This slider carries the wire bow of a small foam cutter up and down a column of PVC cable trunking, 30 mm wide, whose side grooves are 2.4 mm wide; the stops are 313 mm apart and at least 200 mm of travel is needed. From its upper end and centre line, it takes the bow's M3 screw at 6.5 mm, and the M2 screw of a cord peg at 10 mm down and 8 mm to the right, with the cord's free tail coming out 4 mm above that screw and 1.5 mm further right. A spring inside runs from the peg to a hook 34 mm lower, where a cord must be hooked on after assembly. The bow weighs 0.5 N, and its forces act up to 60 mm in front of the cord; ten are made a year.

Trunking is sold with a lid whose hooks fit its grooves, so a length of PVC lid is the slider and no guide has to be machined. The hooks are 1.95 mm thick in the 2.4 mm grooves, with 0.15 mm free sideways at each edge.

A load in front of a guide can jam it. Even unwaxed, with a friction coefficient of 0.3, the length must exceed 2 x 0.3 x 60 = 36 mm. I use 96 mm, over two and a half times that, and 313 - 96 = 217 mm of travel remains.

The holes are 3.4 mm for the bow, 2.2 mm for the peg and 1.5 mm for the cord's tail. A 12 x 8 mm slot, centred 47 mm from the upper end, opens over the spring's lower hook, so the cord can be hooked on from outside.

Holes, slot and length are all cut on the mill.

The part in build123d (millimetres):

```python
"""Y slider. x runs down from its upper end, y to the right of its centre line as seen from the front, and z forward from the back of the column."""

from build123d import *

CLEAR = {2: 2.2, 2.5: 2.7, 3: 3.4}
TRUNK_W = 30
TRUNK_H, WALL = 12.4, 1.2
SHOULDER, BEAD_FROM = 7, 9.4  # the groove in which the lid runs
PLAY = 0.15
LID_IN = TRUNK_H - WALL
BEAD_OUT = TRUNK_W / 2 - WALL - PLAY
GROOVE = BEAD_OUT - WALL
SLIDER_L = 96
X_PEG = 55  # the peg on the machine's other slider; it makes no hole in this one
Y_PEG, PEG_Y, CLAMP_AT = 10, 8, 6.5
TAIL_D, TAIL_AT = 1.5, (-4, 1.5)  # from the peg: here a cord's tail comes out, to be pulled taut and clamped under the peg screw's washer
WINDOW_L, WINDOW_W, WINDOW_AT = 12, 8, (47, 7)  # over the hook of the Y spring
UP = (Align.CENTER, Align.CENTER, Align.MIN)
X_PEG_HOLES, Y_PEG_HOLES = ([(x, PEG_Y, CLEAR[2]), (x + TAIL_AT[0], PEG_Y + TAIL_AT[1], TAIL_D)] for x in (X_PEG, Y_PEG))
Y_SLIDER_HOLES = [(CLAMP_AT, 0, CLEAR[3]), *Y_PEG_HOLES]


def both_sides(half):
    return [*half, *[(-y, z) for y, z in reversed(half)]]


def lid_section():
    """The trunking's lid, whose two hooks run in the body's grooves."""
    side, low, high = TRUNK_W / 2, SHOULDER + 2 * PLAY, BEAD_FROM - PLAY
    with BuildSketch() as section:
        Polygon(*both_sides([(side - WALL, LID_IN), (side - WALL, high), (GROOVE + PLAY, high), (GROOVE + PLAY, low), (side, low), (side, TRUNK_H)]), align=None)
        fillet(section.vertices().group_by(Axis.Y)[-1], WALL)
    return section.sketch


def trunking(section, ends, web, holes):
    with BuildPart() as length:
        extrude(Plane.YZ.offset(ends[0]) * section, ends[1] - ends[0], dir=(1, 0, 0))
        for x, y, d in holes:
            with Locations((x, y, web)):
                Cylinder(d / 2, WALL, align=UP, mode=Mode.SUBTRACT)
    return length.part


length = trunking(lid_section(), (0, SLIDER_L), LID_IN, Y_SLIDER_HOLES)
with BuildPart() as slider:
    add(length)
    with BuildSketch(Plane.XY.offset(LID_IN)):
        with Locations(WINDOW_AT):
            SlotOverall(WINDOW_L, WINDOW_W)
    extrude(amount=WALL, mode=Mode.SUBTRACT)

result = slider.part
```
